We need 200 a year of a small frame that stands 852 mm behind the nose of a survey drone, carries the rear end of its electronics deck and steadies two upright longerons that lead to the pusher motor (60 N of thrust, 1.6 N m of torque). Measured with x from the centreline and z from the floor, the shell's belly is at z = 113 in the middle; the deck's two tabs, 14 wide and 3 thick, arrive at x = ±13 with their underside at z = 124; and the longerons, 3 thick and centred on x = ±24.5, have slots 3.2 wide, open below, that end at z = 135 and hook over the frame; they are bonded to it in epoxy. The motor's leads cross between the longerons just above z = 135, a hatch needs the space above z = 160, and rainwater must drain forward along the belly.

Torque is the load to place first. Shared by longerons 49 mm apart, 1.6 N m becomes 33 N, up on one and down on the other. Where a 3 mm longeron presses on a 3 mm frame, that is 33 / 9 = 3.7 MPa, which birch plywood bears easily. The other longeron is pulled up, and the hook doesn't hold it that way: its glue must. On the recess's side alone that is 3 x 13 = 39 mm² at 0.85 MPa, which epoxy on birch holds, so this joint must not be left dry. So I use 3 mm plywood, laser-cut, and it fits the longerons' slots.

A recess 52.4 mm wide goes down to z = 134.9. The longerons sit in it with 0.2 mm to spare at each outer face, and its floor meets the ends of their slots. The motor leads pass through the same recess.

Outside it, two arms rise to z = 148 and stop the longerons from spreading. Nothing stands higher, so the hatch opening stays free. The deck's slots leave nearly 8 mm of wood below the recess. The lower edge follows the belly for bonding, with a small round notch in the middle for water.

CAD program (FreeCAD, mm):

```python
"""Tail frame, drawn flat: x from the centreline, y is the height above the floor (the brief's z), and z points forward from the middle of the thickness."""

import math
import FreeCAD as App
import Part
from FreeCAD import Vector

SIDES = (1, -1)
UP, DOWN = 1, -1
BOND = 0.12  # glue line between a skin and what lies on it
SEAM = 0.06  # half the glue line between an upper and a lower skin
ROOT = 200  # wing seam
TIP = 1010  # winglet seam
CHORD_STEPS = (0, 0, 0.08, 0.24, 0.44, 0.64, 0.84, 1, 1)
BODY_ROWS = (
    (0, 2, 985, 152, 145, (26, 72, 99, 94, 62, 40, 23), (9, 48, 66, 68, 50, 33, 28)),
    (18, 2, 980, 152, 145, (23, 70, 98, 93, 62, 39, 22), (9, 47, 66, 68, 50, 33, 25)),
    (33, 5, 915, 157, 145, (18, 63, 92, 92, 64, 39, 20), (9, 46, 67, 69, 53, 35, 20)),
    (57, 21, 848, 164, 144, (14, 54, 82, 87, 65, 41, 16), (9, 46, 66, 70, 56, 38, 14)),
    (87, 58, 784, 171, 143, (11, 48, 69, 78, 58, 39, 7), (8, 46, 59, 66, 52, 36, 7)),
    (121, 116, 733, 176, 142, (10, 41, 54, 64, 44, 32, 2), (7, 42, 44, 53, 39, 29, 2)),
    (155, 180, 704, 178, 141, (10, 31, 38, 42, 29, 18, 0.5), (7, 28, 28, 33, 24, 16, 0.5)),
    (181, 219, 697, 179, 141, (10, 26, 35, 31, 21, 12, 0.3), (6, 19, 25, 24, 18, 9, 0.3)),
    (ROOT, 231, 702, 179, 142, (10, 27, 32, 27, 17, 7, 0.3), (5, 18, 25, 23, 17, 8, 0.3)),
)
TIP_ROW = (TIP, 666, 913, 190, 179, (5, 13, 15, 12, 8, 3, 0.3), (3, 9, 12, 11, 8, 4, 0.3))
DRAIN_D = 5
PLY = 3
PLAY = 0.2
TAB = 14
TAIL_FRAME = 852
LONGERON_X = 24.5
AVIONICS_DECK_Z, AVIONICS_DECK_TABS = 124, (34, 13)


def blend(values, t):
    """A clamped cubic B-spline over these control values, at t from 0 to 1."""
    spans = len(values) - 3
    knot = lambda k: min(max(k - 3, 0), spans) / spans
    first = min(max(int(t * spans), 0), spans - 1)
    d = list(values[first:first + 4])
    for level in (1, 2, 3):
        for j in range(3, level - 1, -1):
            a, b = knot(first + j), knot(first + j + 4 - level)
            d[j] = d[j - 1] + (d[j] - d[j - 1]) * (t - a) / (b - a)
    return d[3]


def solve(rising, goal, low=0.0, high=1.0):
    """Where a rising function reaches its goal."""
    for _ in range(14):
        middle = (low + high) / 2
        low, high = (middle, high) if rising(middle) < goal else (low, middle)
    a, b = rising(low), rising(high)
    return low + (high - low) * min(max((goal - a) / (b - a), 0), 1)


def station(x, known={}):
    """The row of the cage at x, as one flat list without x: blended in the body, straight in the wing."""
    if x not in known:
        rows = [(*r[:5], *r[5], *r[6]) for r in (*BODY_ROWS, TIP_ROW)]
        if abs(x) >= ROOT:
            known[x] = [a + (b - a) * (abs(x) - ROOT) / (TIP - ROOT) for a, b in zip(*rows[-2:])][1:]
        else:
            columns = list(zip(*[(-r[0], *r[1:]) for r in rows[-2:0:-1]], *rows[:-1]))
            t = solve(lambda t: blend(columns[0], t), abs(x))
            known[x] = [blend(column, t) for column in columns[1:]]
    return known[x]


def chord_y(x, share):
    front, back = station(x)[:2]
    return front + (back - front) * share


def along(share):
    """The section's parameter at a share of the chord."""
    return solve(lambda v: blend(CHORD_STEPS, v), share)


def rise(x, v, side):
    return blend((0, *(station(x)[4:11] if side == UP else station(x)[11:]), 0), v) + SEAM


def inner(x, v, side):
    share, row = blend(CHORD_STEPS, v), station(x)
    return Vector(x, chord_y(x, share), row[2] + (row[3] - row[2]) * share + side * rise(x, v, side))


def normal(x, v, side):
    spanwise = inner(x + 0.05, v, side) - inner(x - 0.05, v, side)
    return spanwise.cross(inner(x, v + 1e-4, side) - inner(x, v - 1e-4, side)).normalize() * side


def skin(x, v, side, out):
    """A point of the upper or lower skin, so far outside its inner surface."""
    return inner(x, v, side) + normal(x, v, side) * out


def over(x, y, side, out):
    """Station and parameter of the skin's point that lies over or under x, y."""
    at_x, at_y = x, y
    for _ in range(4):
        front, back = station(at_x)[:2]
        found = at_x, along((at_y - front) / (back - front))
        point = skin(*found, side, out)
        at_x, at_y = at_x + x - point.x, at_y + y - point.y
    return found


def height(x, y, side, out):
    return skin(*over(x, y, side, out), side, out).z


def spline(points):
    curve = Part.BSplineCurve()
    curve.interpolate(points)
    return curve.toShape()


def frame_web(y, half, count=40):
    """An upright plate across the body that fills the room between the skins."""
    runs = [-half + 2 * half * (0.3 * k / count + 0.35 * (1 - math.cos(math.pi * k / count))) for k in range(count + 1)]
    top, bottom = (
        [Vector(u, side * min(side * height(u, y + k * PLY / 2, side, -BOND) for k in (-1, 1)), -PLY / 2) for u in runs]
        for side in (UP, DOWN)
    )
    outline = Part.Wire([
        spline(top),
        Part.LineSegment(top[-1], bottom[-1]).toShape(),
        spline(bottom[::-1]),
        Part.LineSegment(bottom[0], top[0]).toShape(),
    ])
    return Part.Face(outline).extrude(Vector(0, 0, PLY))


def drained_web(y, half):
    """A frame's plate, with a notch that lets water run to the drain."""
    notch = Part.makeCylinder(DRAIN_D / 2 + 0.5, 2 * PLY, Vector(0, height(0, y, DOWN, 0), -PLY))
    return frame_web(y, half).cut(notch)


def block(x, y, width, depth):
    """A cutter through the plate, centred on x, y."""
    return Part.makeBox(width, depth, 2 * PLY, Vector(x - width / 2, y - depth / 2, -PLY))


def deck_slots(x, z):
    return [block(side * x, z + PLY / 2, TAB + PLAY, PLY + PLAY) for side in SIDES]


opening = block(0, 152, 2 * LONGERON_X + PLY + 2 * PLAY, 34.2)
opening = opening.makeFillet(0.5, [e for e in opening.Edges if e.BoundBox.ZLength > PLY])

frame = drained_web(TAIL_FRAME, 53)
for cutter in (*deck_slots(AVIONICS_DECK_TABS[1], AVIONICS_DECK_Z), block(0, 178, 120, 60), opening):
    frame = frame.cut(cutter)

result = frame
Part.show(result)
```
